Four of these carry a 250 kg hoist along the lower flange of a steel beam, pushed by hand; the most heavily loaded one bears 850 N, and 1,050 N in the overload test. Measured from the inner face of the trolley's side plate, a 6202 bearing (15 x 35 x 11) sits on the axle from 10 to 21 mm, the axle is 25 mm thick up to 9 mm, and the beam's edge runs at 12 mm when the trolley is centred. Axles stand 90 mm apart, beams are flat on top or slope by up to 8 degrees, dust and splashes are normal, and 8,000 wheels are needed a year.

The wheel has to roll, guide itself on the beam's edge and hold one bearing. Turned from 83 mm bar, more than half of the metal would become chips, so I cast it in ductile iron round a core and turn it all over.

The tread starts 60 mm across and falls to 57 over 18 mm, a slope of 4.8 degrees. That lies between the two kinds of beam, so neither is far off. The flange is 83 mm across: it reaches 11.5 mm down beside the beam's edge and leaves 7 mm to the next wheel. Its back runs 1.5 mm from the side plate, and its root leaves 4 mm of play to the beam.

The bearing is pressed into a 35 mm seat against a shoulder with a 29 mm bore, which clears the axle by 2 mm all round. A circlip in a 37 mm groove holds its other side.

The model, in CadQuery:

```python
"""Trolley wheel. The flange's back lies on z = 0; seat for bearing 6202, groove DIN 472."""

import cadquery as cq

SEAT = 0.01
FLANGE_D, TREAD_D, WHEEL_W, WHEEL_Y = 83, 60, 24.5, 86.5  # WHEEL_Y: the flange's back; both Y count from the beam's middle, which is 88 from the side plate's inner face
WHEEL_BEARING_Y, WHEEL_BORE = 78, 29  # its face toward the plate, and the shoulder's bore


def round_rim(body, diameter, z, radius):
    """Fillets the circular edge of the given diameter at height z."""
    return body.edges("%CIRCLE").filter(
        lambda e: abs(e.radius() - diameter / 2) < 1e-3 and abs(e.Center().z - z) < 1e-3
    ).fillet(radius)


seat, bore = WHEEL_Y - WHEEL_BEARING_Y, 35 - SEAT

# (diameter, z)
profile = [
    (WHEEL_BORE, 0), (FLANGE_D, 0), (FLANGE_D, 2.5), (TREAD_D, 6.5), (TREAD_D - 3, WHEEL_W),
    (bore + 1, WHEEL_W), (bore, WHEEL_W - 0.5),
    (bore, seat + 12.6), (37, seat + 12.6), (37, seat + 11), (bore, seat + 11),
    (bore, seat), (WHEEL_BORE, seat),
]

wheel = (
    cq.Workplane("XZ")
    .polyline([(d / 2, z) for d, z in profile])
    .close()
    .revolve(360, (0, 0, 0), (0, 1, 0))
)
wheel = round_rim(wheel, FLANGE_D, 0, 0.8)
wheel = round_rim(wheel, FLANGE_D, 2.5, 1)
wheel = round_rim(wheel, TREAD_D, 6.5, 1.5)
wheel = round_rim(wheel, TREAD_D - 3, WHEEL_W, 1.5)

result = wheel
```
